- Carries one motor of a folding quadcopter. Two arms fold clockwise and two anticlockwise; 800,000 a year in all.
- Datum: pivot axis, x toward the rotor, z from the ground; mm.
- Pivot: post 3.5 in diameter between lug faces at z 13.5 and 18.7. A 3.5 x 1 O-ring at its foot is to be squeezed by 0.2. The lugs clear an eye of 3.95 radius; their mouth ends 50° from the spread arm.
- Motor: 7 x 16, axis at x 18.8, top at z 22.5, with a 2.4 bush on top; inserted from below.
- Leads: two, 0.5 thick, from the motor's bottom to the body, past the pivot.
- A cover closes the underside and must be located and held. Its spring finger, 3.8 wide, runs from x 11.5 to 3.2.
- Thrust 0.17 N; falls of 1 m.

Since the arms fold both ways, I make the arm symmetrical about its length, with a stop shoulder on each side of the eye. One mould then serves all four corners. The shoulders reach 4.75 mm from the pivot, against 3.8 for the eye; on each arm one of them meets the lugs end on when spread.

Nylon suits a bearing that also takes knocks. The sleeve has a 3.7 mm bore, 4.4 mm long, and ends 0.8 mm above the lug floor, which squeezes the ring.

The motor seat is 7.1 mm with three crush ribs at 6.8, so it grips cans of varying size. A 0.8 mm roof with a 4.2 mm hole stops the motor and clears its bush.

The bar is an open channel, 5.4 mm wide, whose skirts guide the finger. Two dowels locate the cover and pinch the leads in a 0.9 mm gap. A 0.6 mm lane lets the leads round the sleeve. Two eyes on the pod hold the cover.

CAD program (FreeCAD, mm):

```python
"""Arm."""

import math
import FreeCAD as App
import Part
from FreeCAD import Vector

ARM_LENGTH = 18.8
NYLON_WALL = 0.8
DRAFT = 0.6
PLAY = 0.1
END_PLAY = 0.15  # under each arm, and behind every catch
SEAM = 16.5
LUG_FLOOR = 13.5
LUG_ROOF = 18.7
POST_D = 3.5
RING_CORD, RING_SQUEEZE = 1, 0.2
ARM_WIDTH, ARM_BOTTOM, ARM_TOP, ARM_BEVEL = 5.4, LUG_FLOOR + END_PLAY, LUG_ROOF, 0.5
ROOT_HOLE_X, ROOT_HOLE_Y, ROOT_HOLE_D = 4.9, 1.6, 1
EYE_D, SLEEVE_D, LANE, LANE_ANGLE, SKIRT, BAR_ROOF = 7.6, 5.2, 0.6, 100, 0.7, 1.2
STOP_REACH, STOP_ANGLE = 4.75, 50  # the shoulder meets both lugs' walls end on, over 4 mm2, which bear 1 N m
FINGER_ROOT = 11.5
DOWEL_X, DOWEL_D, DOWEL_GAP = 12.9, 1.1, 0.9
POD_D = 8.7
POD_TOP = 23.3
POD_MOUTH = 4.2
EAR_ANGLE, EAR_D, EAR_WIDTH, EAR_TOP, GUARD_LUG_D, GUARD_LUG_WIDTH = 120, 10.8, 4.6, 20.9, 10.3, 5
HOOK_FACE = 4.65
HOOK_WIDTH = 3
HOOK_UNDERCUT = 10
SEAT_PLAY, SEAT_GRIP, SEAT_RIB_D = 0.05, 0.1, 1.2  # on the radius
MOTOR_D = 7
MOTOR_TOP = POD_TOP - NYLON_WALL
UP = Vector(0, 0, 1)


def pod_arc(profile, width, angles=(EAR_ANGLE, -EAR_ANGLE)):
    """A profile of radius and height, swept round the motor's axis at both eyes, and so wide at the seam."""
    points = [Vector(0, -radius, z) for radius, z in profile]
    sweep = Part.Face(Part.makePolygon(points + points[:1])).revolve(Vector(0, 0, 0), UP, 180)
    low = width / 2
    high = low - (POD_TOP - SEAM) * math.tan(math.radians(DRAFT))
    section = [Vector(0, -low, SEAM), Vector(0, low, SEAM), Vector(0, high, POD_TOP), Vector(0, -high, POD_TOP)]
    wedge = Part.Face(Part.makePolygon(section + section[:1])).extrude(Vector(EAR_D, 0, 0))
    arc = sweep.common(wedge)
    return [arc.rotated(Vector(0, 0, 0), UP, angle).translated(Vector(ARM_LENGTH, 0, 0)) for angle in angles]


def undercut(radius, z):
    """A point on a catch face that is z high at the hook's stem. It falls outward, so that a pull draws the hook in."""
    return radius, z - (radius - HOOK_FACE) * math.tan(math.radians(HOOK_UNDERCUT))


def root_holes():
    return [Vector(ROOT_HOLE_X, ROOT_HOLE_Y, ARM_BOTTOM), Vector(ROOT_HOLE_X, -ROOT_HOLE_Y, ARM_BOTTOM)]


def dowels():
    return [Vector(DOWEL_X, side * (DOWEL_GAP + DOWEL_D) / 2, ARM_BOTTOM) for side in (1, -1)]


def arm_hollows():
    """What is open under the arm: the motor's seat, with three crush ribs and a lead-in, the slots for the cover's hooks, the bar's channel and its two holes."""
    slot = HOOK_FACE + PLAY
    centre = Vector(ARM_LENGTH, 0, SEAM)
    seat = Part.makeCylinder(MOTOR_D / 2 + SEAT_PLAY, MOTOR_TOP - SEAM, centre)
    rib_radius = (MOTOR_D + SEAT_RIB_D) / 2 - SEAT_GRIP
    for angle in (60, 180, 300):
        a = math.radians(angle)
        place = centre + Vector(rib_radius * math.cos(a), rib_radius * math.sin(a), 0)
        seat = seat.cut(Part.makeCylinder(SEAT_RIB_D / 2, MOTOR_TOP - SEAM, place))
    lead_in = Part.makeCone(MOTOR_D / 2 + 0.2, MOTOR_D / 2 - SEAT_GRIP - 0.05, 0.8, centre)
    slots = pod_arc([(MOTOR_D / 2 - 0.1, SEAM), (slot, SEAM), (slot - 0.07, POD_TOP), (MOTOR_D / 2 - 0.1, POD_TOP)], HOOK_WIDTH + 0.4)
    channel_width = ARM_WIDTH - 2 * SKIRT
    channel = Part.makeBox(FINGER_ROOT - EYE_D / 2 - 0.2, channel_width, ARM_TOP - BAR_ROOF - SEAM, Vector(EYE_D / 2, -channel_width / 2, SEAM))
    holes = [Part.makeCylinder(ROOT_HOLE_D / 2, ARM_TOP - ARM_BOTTOM, place) for place in root_holes()]
    return seat.multiFuse([lead_in, *slots, channel, *holes]).removeSplitter()


def arm_eye(half_angle, low, high):
    """The eye as far round as half_angle, with a shoulder on each side; one of them is the stop."""
    eye, shoulder = [
        Part.makeCylinder(radius, high - low, Vector(0, 0, low), UP, 2 * angle).rotated(Vector(0, 0, 0), UP, -angle)
        for radius, angle in ((EYE_D / 2, half_angle), (STOP_REACH, STOP_ANGLE))
    ]
    return eye.fuse(shoulder).removeSplitter()


# Bar with a bevelled top, and the eye, whose top bears on the upper lug
side = ARM_WIDTH / 2
bar = Part.Face(Part.makePolygon([
    Vector(0, -side, SEAM),
    Vector(0, side, SEAM),
    Vector(0, side, ARM_TOP - ARM_BEVEL),
    Vector(0, side - ARM_BEVEL, ARM_TOP),
    Vector(0, -side + ARM_BEVEL, ARM_TOP),
    Vector(0, -side, ARM_TOP - ARM_BEVEL),
    Vector(0, -side, SEAM),
])).extrude(Vector(ARM_LENGTH, 0, 0))
arm = bar.fuse(arm_eye(180, SEAM, ARM_TOP)).removeSplitter()

# Pod, with an eye on each side for the cover's hooks, and at its outer end a lug for an optional propeller guard
pod = Part.makeCone(POD_D / 2, POD_D / 2 - 0.1, POD_TOP - SEAM, Vector(ARM_LENGTH, 0, SEAM))
pod = pod.makeFillet(0.6, [e for e in pod.Edges if e.CenterOfMass.z > POD_TOP - 0.01])
arm = arm.fuse(pod).removeSplitter()
for angles, diameter, width, top in (((EAR_ANGLE, -EAR_ANGLE), EAR_D, EAR_WIDTH, EAR_TOP), ((0,), GUARD_LUG_D, GUARD_LUG_WIDTH, ARM_TOP + 0.8)):
    top_radius = diameter / 2 - (top - SEAM) * math.tan(math.radians(DRAFT))
    lugs = pod_arc([(MOTOR_D / 2, SEAM), (diameter / 2, SEAM), (top_radius, top), (MOTOR_D / 2, top)], width, angles)
    arm = arm.multiFuse(lugs).removeSplitter()
for catch in pod_arc([undercut(HOOK_FACE, EAR_TOP), undercut(EAR_D, EAR_TOP), (EAR_D, EAR_TOP + 1), (HOOK_FACE, EAR_TOP + 1)], EAR_WIDTH + 0.4):
    arm = arm.cut(catch)

# Two skirts stiffen the root, guide the detent finger, and curl round the sleeve, leaving a lane for the leads
skirt_height = SEAM - ARM_BOTTOM
gap = ARM_WIDTH - 2 * SKIRT
skirts = arm_eye(LANE_ANGLE, ARM_BOTTOM, SEAM)
skirts = skirts.fuse(Part.makeBox(FINGER_ROOT - 0.2, ARM_WIDTH, skirt_height, Vector(0, -ARM_WIDTH / 2, ARM_BOTTOM)))
skirts = skirts.cut(Part.makeBox(FINGER_ROOT, gap, skirt_height, Vector(0, -gap / 2, ARM_BOTTOM)))
skirts = skirts.cut(Part.makeCylinder(SLEEVE_D / 2 + LANE, skirt_height, Vector(0, 0, ARM_BOTTOM)))
arm = arm.multiFuse(skirts.removeSplitter().Solids).removeSplitter()

# The sleeve stands on the O-ring
sleeve_end = LUG_FLOOR + RING_CORD - RING_SQUEEZE
sleeve = Part.makeCylinder(SLEEVE_D / 2, SEAM - sleeve_end, Vector(0, 0, sleeve_end))
sleeve = sleeve.cut(Part.makeCone(POST_D / 2 + PLAY + 0.15, POST_D / 2, 0.25, Vector(0, 0, sleeve_end)))
arm = arm.fuse(sleeve).removeSplitter()
arm = arm.cut(arm_hollows())

# Through holes: the pivot, and the lip that stops the motor
for x, radius in ((0, POST_D / 2 + PLAY), (ARM_LENGTH, POD_MOUTH / 2)):
    arm = arm.cut(Part.makeCylinder(radius, POD_TOP - sleeve_end, Vector(x, 0, sleeve_end)))

# Two dowels locate the cover. The leads are pressed between them first, which holds them along the can and takes any pull
for place in dowels():
    dowel = Part.makeCylinder(DOWEL_D / 2, SEAM - ARM_BOTTOM, place)
    dowel = dowel.makeChamfer(0.2, [e for e in dowel.Edges if e.CenterOfMass.z < ARM_BOTTOM + 0.01])
    arm = arm.fuse(dowel)

result = arm.removeSplitter()
Part.show(result)
```
